- The fixed strip above a top-hinged locker door. It clamps the hinge's upper leaf and finishes the outside.
- Datum: hinge axis at mid-length; y along it, z up.
- Door: 660 mm long, skin 2.5 mm thick. The strip lies in the same plane and should look continuous with it.
- Hinge: knuckle 4.5 mm across; the leaf reaches up to z 16 and lies flat behind the strip.
- M4 screws pass through to threads behind at y ±192, ±216 and ±320, at z 10.5 and z 52.5.
- With those screws out, the strip must still hold from inside the locker, at y ±204, z 31.5. Nothing of this may show outside.
- Hinge pull up to 300 N. Rain, and hands at its edges.
- One per robot, 50 a year.

A flat strip does the job, so it is laser cut from sheet. At 2.5 mm it matches the door skin, and both faces lie flush.

It is 660 mm long, like the door, and 63.5 mm high. The lower edge is 3 mm above the hinge axis, which leaves 0.75 mm to the knuckle. The lower row of screws goes through strip and leaf together, so the leaf is both pinned and clamped. Shared among six screws, 300 N is 50 N each. The 12 holes are 4.5 mm, and the corners have a 5 mm radius.

For the hidden hold I leave the strip unpierced at y ±204. Studs welded to its back there take nuts inside the locker. That settles the alloy: 5052 welds well, resists rain and takes paint. The cut edges are broken by about 0.3 mm before painting.

The part in CadQuery (millimetres):

```python
"""Plain header. Here z counts from the ground and x outward from the strip's back, so the hinge axis lies at x 1.25, z 839.5."""

import cadquery as cq

DOOR_T = 2.5
DOOR_L = 660
HEADER_Z = (842.5, 906)
HEADER_ROWS, NUT_PLATE_Y, NUT_PITCH = (850, 892), 204, 24
HEADER_SCREWS = [(s * NUT_PLATE_Y + k * NUT_PITCH / 2, z) for s in (-1, 1) for k in (-1, 1) for z in HEADER_ROWS]
CORNER_SCREW_Y = 320
HEADER_SCREWS += [(s * CORNER_SCREW_Y, z) for s in (-1, 1) for z in HEADER_ROWS]
ALONG_X = "YZ"  # sketch in y and z, depth is x

t = DOOR_T
span = HEADER_Z

strip = (
    cq.Workplane(ALONG_X)
    .center(0, sum(span) / 2)
    .rect(DOOR_L, span[1] - span[0])
    .extrude(t)
    .edges("|X")
    .fillet(5)
)
screw_holes = cq.Workplane(ALONG_X).pushPoints(HEADER_SCREWS).circle(4.5 / 2).extrude(t)

result = strip.cut(screw_holes)
```
